Circuit boards are soldered on a moving table, held at their edges by eight posts that the operator sets to each board's size. Two tables make 16 posts a machine, 4,800 a year.

- The table is flat, with M4 threads on a 20 mm grid, 12 mm deep.
- The board is 1.6 mm thick. Its underside must lie 118.4 mm above the table, level with supports under its middle, and nothing may stand above its top.
- Only the outer 5 mm of the board's underside is free of parts. Below the rest, the space down to the table belongs to hanging parts.
- Any board size must be possible, with two posts facing each other across it.
- When the table accelerates, a post takes up to 30 N sideways at the board's height.
- Hot solder and flux fall on it.

The board needs a ledge, a stop for its edge, and a foot that stays outside it. An unequal angle in 6063 has that shape already: sawn to 36 mm wide, with a 120 mm upright and a 35 mm foot, both 10 mm thick.

The ledge is milled 4.5 mm deep and 1.6 mm below the top. The board then lies at 118.4 mm, flush with the post, and the ledge stays within the free edge strip.

Two slots, 20 mm apart to match the grid, let the post slide by 10 mm. Two facing posts so make up a whole pitch of 20 mm between them, and every size can be set.

The side push bends the upright over 108 mm above the foot: 30 N × 108 mm = 3.2 N m, on a section modulus of 600 mm³, is 5.4 MPa. The top moves by about 0.06 mm.

The model, in build123d:

```python
"""Post."""

from functools import cache
from build123d import *

GRID = 20
POST_W = 36
POST_H = 120
POST_T = 10
POST_FOOT = 35
POST_LEDGE = (4.5, 1.6)
POST_SLOT, POST_SLOT_W = (19, 29), 5  # two posts that face each other slide by one pitch of the grid between them


def outline(*corners):
    """A face through corners (x, y), or (x, y, radius) where they are rounded."""
    with BuildSketch() as sketch:
        Polygon(*[corner[:2] for corner in corners], align=None)
        for radius in {corner[2] for corner in corners if len(corner) > 2}:
            spots = [Vector(corner[:2]) for corner in corners if corner[2:] == (radius,)]
            fillet([v for v in sketch.vertices() if any((Vector(v) - spot).length < 1e-6 for spot in spots)], radius)
    return sketch.sketch


def prism(plane, corners, start, end, mode=Mode.ADD):
    """An outline on plane, extruded from start to end along its normal."""
    extrude(plane.offset(start) * outline(*corners), amount=end - start, dir=plane.z_dir, mode=mode)


def about(size):
    return (-size / 2, size / 2)


def post_body(*top):
    with BuildPart() as post:
        prism(Plane.YZ, [(0, 0), (POST_FOOT, 0), (POST_FOOT, POST_T), (POST_T, POST_T), *top], *about(POST_W))
        with BuildSketch():
            with Locations((0, sum(POST_SLOT) / 2)), GridLocations(GRID, 0, 2, 1):
                SlotCenterToCenter(POST_SLOT[1] - POST_SLOT[0], POST_SLOT_W, rotation=90)
        extrude(amount=POST_T, mode=Mode.SUBTRACT)
    return post.part


WORK_H = POST_H - POST_LEDGE[1]


@cache
def make_post():
    return post_body((POST_T, POST_H), (POST_LEDGE[0], POST_H), (POST_LEDGE[0], WORK_H), (0, WORK_H))


result = make_post()
```
